Three planet pins in a robot joint need support at their rear ends, and the same plate must carry the rear output bearing. Heights are in mm rearward from the ends of three carrier posts, which have tapped M2.5 holes at radius 10.5 (60°, 180°, 300°); the 4 mm pins stand at radius 10.8 (0°, 120°, 240°), reach 2.4 and load the plate with 309 N each, while a sun gear 8.8 across passes through the middle and another carrier, 21 across, turns from 2.8 onward. The 30x37x4 bearing lies from 0 to 4 with its outer ring stopped at 0; its inner ring must be drawn towards 0 with 50 N and must also hold against thrust the other way, a fixed wall stands at 4.8, and 1,500 plates are needed a year.

The inner ring is loaded both ways along the axis, but a shoulder can hold it only one way if the bearing is to go on at all. A lip 32 mm across and 0.5 mm thick at the rear draws the ring forward. Retaining compound holds it the other way, on a 29.98 mm journal with 0.02 mm of clearance.

The web is 2.5 mm thick. Where a pin bears on it, the pressure is about 309 / (4 × 1.9) = 41 MPa. Holes of 4.02 mm let the plate slide over all three pins.

Behind the web a 27.6 mm recess makes room for the next carrier, 0.3 mm away. The screws are countersunk for the same reason. The 9.6 mm bore leaves 0.4 mm round the sun gear.

The plate is turned from 7075-T6, then drilled and reamed.

The part in build123d (millimetres):

```python
"""Carrier back plate. z runs rearward from the joint's front face; the carrier posts end at Z_REAR_BEARING = 14.5, the brief's 0."""

import math
from build123d import *

WALL = 1.2
LEAD_IN = 0.3
SLIP = 0.02  # off the journal, and added to the pins' holes
M25_CLEAR = 2.7
M25_SINK = 5.8
OUTPUT_BEARING = (30, 37, 4)
BACK_JOURNAL_D = OUTPUT_BEARING[0] - SLIP
RACE = 0.28  # a ring's share of the bearing's section
WAVE_H = 0.6
BEARING_SHIM = (33.4, 39.7, 0.8)  # a shim ahead of the plate: bore, outside, thickness
SUN_TEETH = 12
PLANET_TEETH = 24
PLANETS = 3
IN_MODULE, OUT_MODULE = 0.4, 0.6
IN_ORBIT, OUT_ORBIT = (m * (SUN_TEETH + PLANET_TEETH) / 2 for m in (IN_MODULE, OUT_MODULE))
NEEDLE_CAGE = (4, 7, 7)
OUT_PIN = (NEEDLE_CAGE[0], 15.8)
OUT_RING_W = 7.9
Z_FRONT_BEARING = WALL
Z_OUT_WAVE = Z_FRONT_BEARING + OUTPUT_BEARING[2]
Z_SHIM = Z_OUT_WAVE + WAVE_H
Z_OUT_RING = Z_SHIM + BEARING_SHIM[2]
Z_REAR_BEARING = Z_OUT_RING + OUT_RING_W
Z_BEARING_STOP = Z_REAR_BEARING + OUTPUT_BEARING[2]
POST_SCREW_R = 10.5
BACK_WEB, BACK_LIP, BACK_RECESS_D, BACK_BORE = 2.5, 0.5, 27.6, 9.6


def polar(radius, degrees):
    return radius * math.cos(math.radians(degrees)), radius * math.sin(math.radians(degrees))


def inner_shoulder(bearing):
    """The largest shoulder that touches only a bearing's inner ring."""
    return round(bearing[0] + RACE * (bearing[1] - bearing[0]), 1)


BACK_PLATE = [
    (BACK_BORE, Z_REAR_BEARING, LEAD_IN), (BACK_JOURNAL_D, Z_REAR_BEARING, LEAD_IN), (BACK_JOURNAL_D, Z_BEARING_STOP),
    (inner_shoulder(OUTPUT_BEARING), Z_BEARING_STOP), (inner_shoulder(OUTPUT_BEARING), Z_BEARING_STOP + BACK_LIP), (BACK_RECESS_D, Z_BEARING_STOP + BACK_LIP),
    (BACK_RECESS_D, Z_REAR_BEARING + BACK_WEB), (BACK_BORE, Z_REAR_BEARING + BACK_WEB)]


def corners(contour):
    """A contour's (radius, z) points, with its chamfers cut."""
    points = [Vector(d / 2, z) for d, z, *_ in contour]
    out = []
    for k, (here, corner) in enumerate(zip(points, contour)):
        chamfered = len(corner) > 2 and corner[2]
        out += [here + (other - here).normalized() * corner[2] for other in (points[k - 1], points[(k + 1) % len(points)])] if chamfered else [here]
    return [(p.X, p.Y) for p in out]


def half_section(contour):
    with BuildSketch(Plane.XZ) as section:
        with BuildLine():
            Polyline(corners(contour), close=True)
        make_face()
    return section.sketch


PLANET_ANGLES = [k * 360 / PLANETS for k in range(PLANETS)]
POST_ANGLES = [a + 180 / PLANETS for a in PLANET_ANGLES]
POST_SCREWS = [polar(POST_SCREW_R, a) for a in POST_ANGLES]
IN_PINS, OUT_PINS = ([polar(orbit, a) for a in PLANET_ANGLES] for orbit in (IN_ORBIT, OUT_ORBIT))


def at(z, places):
    return [(x, y, z) for x, y in places]


def from_front(z, places):
    """Places for holes that go in from the front, rearward."""
    return [Location(place, (180, 0, 0)) for place in at(z, places)]


with BuildPart() as plate:
    revolve(half_section(BACK_PLATE), Axis.Z)
    with Locations(from_front(Z_REAR_BEARING, OUT_PINS)):
        CounterSinkHole((OUT_PIN[0] + SLIP) / 2, OUT_PIN[0] / 2 + LEAD_IN, BACK_WEB, 90)
    with Locations(at(Z_REAR_BEARING + BACK_WEB, POST_SCREWS)):
        CounterSinkHole(M25_CLEAR / 2, M25_SINK / 2, BACK_WEB, 90)

result = plate.part
```
